- Holds one leg of a hi-hat stand and locks its angle on the column's collar.
- Datum: the pivot axis, and the leg's centreline that crosses it squarely.
- Leg: 16 mm round bar, fixed for good in this piece. It reaches 10 mm past the pivot and has a 10.5 mm cross hole there.
- Pivot stud: 10 mm, right through hub and leg. Its 14 mm collar is sunk in the lug and ends level with the lug face, 10 mm from the leg's centreline.
- Collar side: a lug face 10 mm from the leg's centreline, with 24 radial face teeth of 90 degrees between 24 and 34 mm diameter. The teeth mesh 1 mm deep.
- Other side: a 20 mm washer 10 mm from the centreline, pressed on by a hand knob with about 1,500 N.
- Load: 7.5 Nm about the pivot.
- Knocks in transport, sweat.
- 800 a year, two per stand.

With no brace on the leg, this piece passes the whole 7.5 Nm to the collar. Matching face teeth do it: at a mean radius of 14.5 mm they share 7,500 / 14.5 = 517 N. Their 45 degree flanks push the faces apart with at most the same force, a third of what the knob supplies.

The hub is turned from aluminium 6061-T6, 35 mm across to cover the tooth ring. Its toothed face stands 1 mm proud so that the teeth mesh. A 24 mm recess, 1.5 mm deep, lets the cutter run out inside them. It also clears the stud's collar, which reaches 1 mm into it, by 0.5 mm.

A 16.1 mm cross bore takes the leg, which is bonded in. The bore is blind and ends 10 mm past the pivot, so the leg finds its depth by itself. The thinnest wall left, under the teeth, is 1.3 mm, the price of a slim hub. The stud's hole is 10.2 mm. The finish is black anodising.

The part in FreeCAD (millimetres):

```python
"""Leg hub."""

import FreeCAD as App
import Part
from FreeCAD import Vector
from math import radians, tan

RUN = 0.05
SLIP = 0.1
PLAY = 0.2
EDGE = 0.5
TEETH, TEETH_D, TEETH_BORE, TOOTH_H = 24, 34, 24, 1  # 90 degree face teeth on hub and lug lock the leg every 15 degrees
HUB_RELIEF = 1.5
HUB_D, HUB_T = 35, 20
LEG_D = 16
LEG_TAIL = 10  # the leg reaches past the hub's middle, so that the stud passes through it
LEG_STUD_D = 10
FACE = -HUB_T / 2 - TOOTH_H


def tooth_depth(r):
    """The gaps deepen outward, so that the flanks meet all along."""
    return TOOTH_H / 2 + r * tan(radians(90 / TEETH))


def tooth_gaps(first):
    """Gaps between the face teeth on the hub's low face, with a gap at this angle."""
    vees = []
    for r in (TEETH_BORE / 2 - 1, TEETH_D / 2 + 1):
        tip = Vector(r, 0, FACE + tooth_depth(r))
        left, right = [Vector(r, s * (tooth_depth(r) + RUN), FACE - RUN) for s in (-1, 1)]
        vees.append(Part.makePolygon([tip, left, right, tip]))
    gap = Part.makeLoft(vees, True, True)
    return [gap.rotated(Vector(0, 0, 0), Vector(0, 0, 1), first + i * 360 / TEETH) for i in range(TEETH)]


def hub_blank():
    base = Vector(0, 0, FACE)
    hub = Part.makeCylinder(HUB_D / 2, HUB_T + TOOTH_H, base)
    rims = [e for e in hub.Edges if isinstance(e.Curve, Part.Circle)]
    hub = hub.makeChamfer(EDGE, rims)
    hub = hub.cut(Part.makeCylinder((LEG_STUD_D + PLAY) / 2, HUB_T + TOOTH_H, base))
    return hub.cut(Part.makeCylinder(TEETH_BORE / 2, HUB_RELIEF, base))


leg_bore = Part.makeCylinder(
    (LEG_D + SLIP) / 2, LEG_TAIL + HUB_D, Vector(-LEG_TAIL, 0, 0), Vector(1, 0, 0)
)

result = hub_blank().cut(tooth_gaps(0)).cut(leg_bore)
Part.show(result)
```
